- Bearing for a drone arm that folds upward by hand, 85°, a few times a day. Two serve each arm, one in each side wall.
- Runs on the 8 mm ground shoulder of a steel bolt.
- Datum: the arm's outer side face. A round recess, 14.5 mm across and 2 mm deep, leads to a 10 mm bore in aluminium, 5.5 mm long. A fixed cheek stands 0.1 mm outside the face.
- In flight the arm is locked and the joint does not turn. One bush may then take up to 2.6 kN across the bolt, or 4.2 kN at full thrust.
- Dusty sets, no regular greasing.
- 200 a year.

The bush is loaded hard only when it stands still, and turns only under a hand's load. That suits plain phosphor bronze better than a rolling bearing, which would not fit between an 8 mm bolt and a 10 mm bore.

I turn seat and bore in one chucking, so they are concentric, and face the flange after parting. The seat is 10.03 mm, a light press in the bore, and 4 mm long with a small taper to start it. The bore is 8.05 mm.

A flange of 14 × 2 mm fills the recess flush, so bronze shares the side contact with the arm's own face. It also lengthens the bearing to 6 mm. At 4.2 kN the pressure is about 90 MPa, acceptable for bronze at rest.

The part in build123d (millimetres):

```python
"""Knee bush. z = 0 is the floor of the recess; the arm's outer side face is at z = 2, and +z points out of the arm."""

from build123d import *

PRESS = 0.03
RUN = 0.05
PIVOT_D = 8
BUSH_L = 4
KNEE_BUSH_D, KNEE_FLANGE_D, KNEE_FLANGE = 10, 14, 2


def section(points):
    """Half a section, as (radius, z) corners, ready to revolve about z."""
    return Face(Wire.make_polygon([(r, 0, z) for r, z in points]))


journal = PIVOT_D
diameter = KNEE_BUSH_D
flange_d = KNEE_FLANGE_D
thickness = KNEE_FLANGE

bore, seat, flange = (journal + RUN) / 2, (diameter + PRESS) / 2, flange_d / 2
with BuildPart() as bush:
    revolve(section([(bore, -BUSH_L), (seat - 0.3, -BUSH_L), (seat, 0.6 - BUSH_L), (seat, 0), (flange, 0), (flange, thickness), (bore + 0.3, thickness), (bore, thickness - 0.3)]), Axis.Z)

result = bush.part
```
